We need the soft end piece that takes the fall for a 1.35 kg handheld tester: 1 m onto concrete, 13 J, on any corner. Datum is the middle of the case's front face, x toward the end, y to the rear, z up. The case end is a block reaching x = 119, 138.3 mm tall, from y = 0 to 39. Stay outboard of x = 109.3, clear of the hinges and the front plate. You must reach the floor before the shut screen cover (y = -5.5), the hinges (z = 83) and the back.

A rigid strap anchor clamps you on. It is 24 x 130 mm with 9 mm corners, centred on y = 19, z = 0, and its inner face stops at x = 121. It is hollow toward the case, so that face is a rim 2 mm wide. Its outer face runs from x = 128 at mid-height to 135.5 at z = ±56; finish flush with it. Two ears, 3.4 x 9.4 mm, pass inward at z = ±36. Screws with 5.5 mm heads go in from the rear at x = 109.5, z = ±36, after you are fitted. Both ends are alike: 10,000 a year.

The fall asks for something that crushes, so this is a hollow boot in injection-moulded TPE, soft enough to stretch off its core. The skin is 2.5 mm along the case and the end wall 4 mm. Over the sloping corners the skin thins to between 1.6 and 1.8 mm, so the 1 m drop must be proved there. It stands 7 mm in front of the case face, 1.5 mm beyond the cover, and reaches z = ±85, 2 mm past the hinges.

The corners above and below the case would fold flat if they were empty, so three 1.6 mm ribs stand them on the case wall. A ledge 2 mm thick fills the gap between case end and anchor. The anchor overlaps it by 4 mm all round: its rim traps the outer 2 mm against the case end, which holds the boot without glue, and the inner 2 mm lies flat across the anchor's hollow. The opening inside the ledge, 16 x 122 mm, lets the ears through. Two notches 7 mm across in the rear lip clear the screw heads. That lip is 2 mm thick, so the bevel is only 1 mm, which leaves an edge of 1 mm. A 2 mm bevel would run the lip out to a knife edge, which won't mould cleanly and will tear. The shape is symmetrical about mid-height, so the same piece turned round fits the other end.

The part in CadQuery (millimetres):

```python
"""Bumper."""

import math
import cadquery as cq

CASE_W = 238
CASE_H = 138
CASE_D = 39
SEAM = 19
DRAFT = 0.5
EAR_X = 109.5
EAR_Z = 36
BUMPER_X, BUMPER_H, BUMPER_D, SKIN, END_WALL = 109.5, 170, 48, 2.5, 4
BUMPER_ROWS = [(119, 17, BUMPER_H, BUMPER_D, 0, 10), (127, 18, 157, 40, 3, 11), (137, SEAM, 136, 28, 5, 11)]  # x, middle y, height, depth, pinch at the waist, corner
BUMPER_BEVEL, BUMPER_RIBS, RIB_T = 1, (7, 17, 27), 1.6  # the bevel leaves half the rear lip's 2 mm; ribs stand the hollow corners on the case
WAIST = [(128, 0), (129, 20), (132.5, 40), (135.5, 56), (134, 72), (128, 90)]  # the end face, x over z
ANCHOR_X = 121
ANCHOR_H = 130
ANCHOR_W = 24


def bumper_section(x, middle, high, deep, pinch, r):
    y, z = deep / 2, high / 2 - r
    top = z + r
    c = r * (1 - math.sqrt(0.5))
    return (
        cq.Workplane("YZ", origin=(x, middle, 0))
        .moveTo(y, -z)
        .spline([(y - pinch, 0), (y, z)], tangents=[(0, 1), (0, 1)], includeCurrent=True)
        .threePointArc((y - c, top - c), (y - r, top))
        .lineTo(r - y, top)
        .threePointArc((c - y, top - c), (-y, z))
        .spline([(pinch - y, 0), (-y, -z)], tangents=[(0, -1), (0, -1)], includeCurrent=True)
        .threePointArc((c - y, c - top), (r - y, -top))
        .lineTo(y - r, -top)
        .threePointArc((y - c, c - top), (y, -z))
        .close()
        .val()
    )


def bumper_body(wall):
    rows = [(x, y, high - 2 * wall, deep - 2 * wall, pinch, r - wall) for x, y, high, deep, pinch, r in BUMPER_ROWS]
    x, y, high, deep, pinch, r = rows[0]
    shoulder = bumper_section(x, y, high - 0.4, deep - 0.4, pinch, r - 0.2)
    skirt = cq.Solid.makeLoft([bumper_section(BUMPER_X + wall, y, high, deep, pinch, r), shoulder], True)
    crown = cq.Solid.makeLoft([shoulder, *[bumper_section(*row) for row in rows[1:]]])
    return (
        cq.Workplane(obj=skirt)
        .union(cq.Workplane(obj=crown))
        .edges()
        .filter(lambda e: abs(e.Center().x - x) < 0.01)
        .fillet(6 - wall)
    )


def beyond_waist(inset):
    """All that lies outside the waisted end face."""
    points = [(x - inset, z) for x, z in WAIST]
    return (
        cq.Workplane("XZ", origin=(0, -20, 0))
        .spline([(x, -z) for x, z in points[:0:-1]] + points)
        .lineTo(150, WAIST[-1][1])
        .lineTo(150, -WAIST[-1][1])
        .close()
        .extrude(-80)
    )


def stadium(grow, x0, x1, draft):
    """The anchor's outline, grown, drawn along x."""
    outline = cq.Sketch().rect(ANCHOR_W + 2 * grow, ANCHOR_H + 2 * grow).vertices().fillet(9 + grow)
    plane = cq.Plane(origin=(x0, SEAM, 0), xDir=(0, 1, 0), normal=(x1 - x0, 0, 0))
    return cq.Workplane(plane).placeSketch(outline).extrude(abs(x1 - x0), taper=draft)


def make_bumper():
    """A hollow boot: a lip hugs the case, and its ledge is trapped between the anchor and the case end."""
    ribs = (
        cq.Workplane("XY")
        .pushPoints([(BUMPER_X, y) for y in BUMPER_RIBS])
        .box(2 * (CASE_W / 2 - BUMPER_X), RIB_T, BUMPER_H)
    )
    case = cq.Workplane("XY", origin=(BUMPER_X, CASE_D / 2, 0)).box(
        CASE_W / 2 - BUMPER_X, CASE_D, CASE_H + 0.3, centered=(False, True, True)
    )
    room = (
        bumper_body(SKIN)
        .cut(beyond_waist(END_WALL))
        .cut(stadium(SKIN, CASE_W / 2, 140, DRAFT))
        .cut(ribs)
        .union(case)
    )
    posts = (
        cq.Workplane("XZ", origin=(0, CASE_D - 1, 0))
        .pushPoints([(EAR_X, -EAR_Z), (EAR_X, EAR_Z)])
        .circle(7 / 2)
        .extrude(CASE_D - 1 - BUMPER_D)
    )
    bumper = bumper_body(0).cut(beyond_waist(0))
    bumper = bumper.faces(">X").edges().fillet(1.5)
    bumper = bumper.faces("<X").edges().chamfer(BUMPER_BEVEL)
    return (
        bumper.cut(room)
        .cut(stadium(0.6, 140, ANCHOR_X, DRAFT))
        .cut(stadium(-4, ANCHOR_X, CASE_W / 2 - 1, 0))
        .cut(posts)
    )


result = make_bumper()
```
